- Upper plate of a two-blade folding rotor hub. It holds the tops of the two blade pivots.
- Datum: the rotor's axis, z = 0 at the plate's underside.
- Pivots at x = ±36. Each has a steel sleeve, 9.9 mm outside and 6.2 mm bore, ending at z = 0, and a 28 mm friction washer round it.
- M6 × 25 cap screws (head 10 mm across, 6 mm high) pass down the sleeves into threads that begin at z = −15.6.
- A 5.94 mm pin on the axis reaches z = 4.5, with a 10 mm spacer round it ending at z = 0.
- Each blade pulls outward with up to 3 kN; half of it comes to this plate.
- Fast rotation, so balance counts. Outdoors, in spray.
- 1,600 a year.

Without an upper plate each bolt would stand as a cantilever under 3 kN. With it, the plate and the hub below take 1.5 kN each, and the two blades pull against one another through the metal between them.

The plate is milled from 6061-T6, 5 mm thick and 30 mm wide with round ends, which covers the 28 mm washers. Its weakest section is at the centre hole: 1,500 / (24 × 5) = 12.5 MPa. That hole is reamed 6 mm, so the axis pin centres the plate and keeps it in balance.

Each screw head seats 3 mm above the underside. That leaves 6.4 mm of the M6 × 25 in its thread, about one diameter. Bearing on those 3 mm is 1,500 / (6 × 3) = 83 MPa. A chamfered boss, 27 mm across, surrounds the head, which stands only 0.5 mm proud.

The model, in CadQuery:

```python
"""Hub cap. Heights here count from the axis of the arm's tube, below the motor: the plate's underside, z = 0 in the brief, lies at z = 111."""

import cadquery as cq

BOTH = (1, -1)

BLADE_PIVOT = 36
BLADE_Z = 104
BLADE_ROOT_D = 30
BLADE_ROOT_T = 12
POST_D = 6
BLADE_WASHERS_Z = (BLADE_Z - BLADE_ROOT_T / 2 - 1, BLADE_Z + BLADE_ROOT_T / 2)
HUB_Z = (BLADE_WASHERS_Z[0] - 0.2, BLADE_WASHERS_Z[1] + 1)  # the hub's top and the cap's underside
HUB_CAP_T = 5
HUB_BOSS_TOP = 119.5
HUB_BOLT_SEAT = 114
HUB_BOSS_D = 27
HUB_BOSS_CHAMFER = 3

pivots = [(s * BLADE_PIVOT, 0) for s in BOTH]

cap = (
    cq.Workplane("XY", origin=(0, 0, HUB_Z[1]))
    .slot2D(2 * BLADE_PIVOT + BLADE_ROOT_D, BLADE_ROOT_D)
    .extrude(HUB_CAP_T)
    .pushPoints(pivots)
    .circle(HUB_BOSS_D / 2)
    .extrude(HUB_BOSS_TOP - HUB_Z[1])
    .faces(">Z")
    .edges()
    .chamfer(HUB_BOSS_CHAMFER)
)
cap = (
    cap.faces(">Z")
    .workplane(origin=(0, 0, 0))
    .pushPoints(pivots)
    .cboreHole(6.1, 11, HUB_BOSS_TOP - HUB_BOLT_SEAT)
    .pushPoints([(0, 0)])
    .hole(POST_D)
)

result = cap
```
